A toy robot's head is made of two shells, and we need a band that runs over the crown, covers their seam and carries two ear caps.

Heights are from the floor, depths from the seam. The seat is a lip 42.0 mm wide with straight cheeks, temples of 9.3 radius and a crown of 40.3 radius, whose top is at 177.7. The head itself is 40.8 wide in front of the lip and 40.2 behind it. Four tabs, 3 wide and 0.25 thick, stand out of the cheeks 0.55 behind the seam, at heights 143.5 and 162.5. Raised, they reach 1.9 beyond the lip on each side. They'll be folded forward over the band once it is on, so it has to go on from above, past the raised tabs.

Each ear cap is 12.5 across, centred on the seam at height 153. It has two tabs, 2 wide and 0.25 thick, 6.08 in front of and behind its centre, which fold inward behind the band. The shoulders begin at 134. No load but handling. 50,000 a year.

The band must spread over the raised tabs and close again, so it is a thin open hoop: one 0.25 mm steel strip, 4 mm wide, blanked flat and bent to the lip's own outline. Its ends stop at 141 mm, 7 mm clear of the shoulders.

A 4 mm strip can't back a 12.5 mm ear cap. The blank therefore widens to a round pad of 13 mm at each ear, which spares two separate pieces. Each pad has a notch 2.4 mm wide at its front and rear edge. The cap's tabs pass through these and fold in behind, where the lip holds the band off the head.

Slots of 0.6 × 3.4 mm take the head's four tabs with 0.4 mm to spare along their width. They lie 0.55 mm behind the middle of the strip, so that most of the width is in front of them for the tabs to fold on. The strip is lacquered dark after forming.

The model, in CadQuery:

```python
"""Headband."""

import cadquery as cq

TIN = 0.25
TAB_W, TAB_PLAY = 3, 0.4
SLOT_L, SLOT_W = TAB_W + TAB_PLAY, 0.6
SLIP = 0.05  # play of a piece that is slipped on and doesn't turn
HEAD_W = 41.4
CROWN_Z = 177.4
CROWN_R = 40
TEMPLE_R = 9
FRONT_RIM = 0.3
FLARE = 0.3
HEAD_TAB_Z = (143.5, 162.5)
SEAM_TAB_Y = FRONT_RIM + TIN
BAND_W, BAND_END_Z = 4, 141
EAR_Z = sum(HEAD_TAB_Z) / 2
EAR_D = 12.5
PAD_D = 13
PAD_NOTCH = 1
EAR_TAB_W = 2
EAR_TAB_Y = EAR_D / 2 - TIN / 2 - SLIP
BAND_X = HEAD_W / 2 + FLARE  # inner face, on the lip; the ears' tabs lie behind it


def head_outline(inset, bottom):
    """Straight cheeks, round temples and an arched crown, as wide as the band."""
    cheeks = cq.Workplane("XY", origin=(0, 0, bottom)).box(
        HEAD_W - 2 * inset, BAND_W, CROWN_Z, centered=(True, True, False)
    )
    return (
        cq.Workplane("XZ", origin=(0, 0, CROWN_Z - CROWN_R))
        .circle(CROWN_R - inset)
        .extrude(BAND_W / 2, both=True)
        .intersect(cheeks)
        .edges("|Y")
        .edges(">Z")
        .fillet(TEMPLE_R - inset)
    )


band = head_outline(-FLARE - TIN, BAND_END_Z).cut(head_outline(-FLARE, BAND_END_Z - 1))

# Pads for the ear caps, notched for their tabs
pad = (
    cq.Workplane("YZ", origin=(BAND_X, 0, EAR_Z))
    .circle(PAD_D / 2)
    .extrude(TIN)
    .rarray(2 * (EAR_TAB_Y - TIN) + PAD_NOTCH, 1, 2, 1)
    .rect(PAD_NOTCH, EAR_TAB_W + TAB_PLAY)
    .cutBlind(TIN)
)
band = band.union(pad).union(pad.mirror("YZ"))

slots = (
    cq.Workplane("YZ")
    .pushPoints([(SEAM_TAB_Y, z) for z in HEAD_TAB_Z])
    .rect(SLOT_W, SLOT_L)
    .extrude(HEAD_W, both=True)
)
result = band.cut(slots)
```
